The last and thinnest pull-out tube of a telescope carries the small lenses and the eyecup, and slides 101.5 mm through a collar of 15 mm bore with a felt strip in it. From its inner end as zero, a lens tube with an M13 × 0.5 spigot, 4.8 mm long with its relief, screws in up to a shoulder; at the other end an eyepiece tube 12.2 mm across slides in and rests its rim on the end face at 131.6 mm, and an eyecup with an M15 × 0.5 inside thread covers the last 6.5 mm. It takes a pull of 50 N and 20 N sideways at the eyecup, 112.5 mm from the collar, must be black inside, and 1,500 are needed a year.

Both ends carry threads, so the wall has to serve an inside and an outside one. C260 drawn tube, 15 mm across with a 1.3 mm wall, leaves 0.98 mm behind the M13 thread and about 1 mm under the M15. Its 12.4 mm bore takes the eyepiece tube with 0.2 mm of play and needs no boring between the ends.

The outside is sized to 14.96 mm, for 0.04 mm of play in the collar, and polished for the felt. The sideways load makes 20 × 112.5 = 2,250 N mm, or 13 MPa.

The M13 thread starts behind a plain counterbore 1 mm deep, which leads the lens tube in. The eyecup end has a 0.4 mm chamfer to start its thread. The bore at that end and the outside of the inner end are broken by 0.2 mm.

CAD program (CadQuery, mm):

```python
"""Small draw. Threaded inside for the erector, and outside for the eyecup."""

import cadquery as cq

LENGTH = 155
BREAK = 0.2
TRAVEL = 101.5  # each draw; 460 long when open
THREAD_L, THREAD_LEAD = 3.5, 0.4  # a male thread, and the chamfer that starts it
RELIEF_W = 1.3
MOUTH_L, MOUTH_PLAY = 1, 0.05  # a female thread starts in a plain counterbore, and runs as far past its mate
TUBE_WALL = 1.3  # barrel and draws as drawn, which leaves 1 behind their threads
RUN_PLAY = 0.04  # on the diameter, off the draw: H7/f7 in its collar, so that the open spyglass droops 1 mm
FERRULE_TOP = 139.2
SMALL_D, SMALL_THREAD = 15, 13
FLANGE_T = 1.6
COLLAR_L = 22
LENS_CELL_T = 0.8
LENS_CELL_GAP = 0.3
EYEPIECE_RIM_T = 0.8
FACE_T = 0.8
CHAMBER_H = 0.9
EYECUP_FLOOR = 0.6
SPIGOT_L = RELIEF_W + THREAD_L
SOCKET_L = SPIGOT_L + MOUTH_L
MIDDLE_TOP, EYECUP_Z = (FERRULE_TOP + k * FLANGE_T for k in (2, 3))
SMALL_Z = MIDDLE_TOP - COLLAR_L - TRAVEL
SMALL_BORE = SMALL_D - 2 * TUBE_WALL
EYECUP_H = LENGTH - EYECUP_Z
FACE_SEAT = EYECUP_H - FACE_T
CHAMBER_FLOOR = FACE_SEAT - CHAMBER_H
CEILING = CHAMBER_FLOOR - EYECUP_FLOOR
EYECUP_SHOULDER = CEILING - LENS_CELL_T - 2 * LENS_CELL_GAP
EYEPIECE_TOP = EYECUP_Z + EYECUP_SHOULDER
SMALL_L = EYEPIECE_TOP - EYEPIECE_RIM_T - SMALL_Z

tube = (
    cq.Workplane("XY")
    .circle((SMALL_D - RUN_PLAY) / 2)
    .circle(SMALL_BORE / 2)
    .extrude(SMALL_L)
)

# A female thread for a spigot, behind a counterbore that leads it in
tube = (
    tube.faces("<Z")
    .workplane(origin=(0, 0, 0))
    .cboreHole(SMALL_THREAD, SMALL_THREAD + MOUTH_PLAY, MOUTH_L, SOCKET_L)
)

tube = tube.faces("<Z").edges(cq.selectors.RadiusNthSelector(-1)).chamfer(BREAK)
tube = tube.faces(">Z").edges(cq.selectors.RadiusNthSelector(0)).chamfer(BREAK)
tube = tube.faces(">Z").edges(cq.selectors.RadiusNthSelector(-1)).chamfer(THREAD_LEAD)

result = tube
```
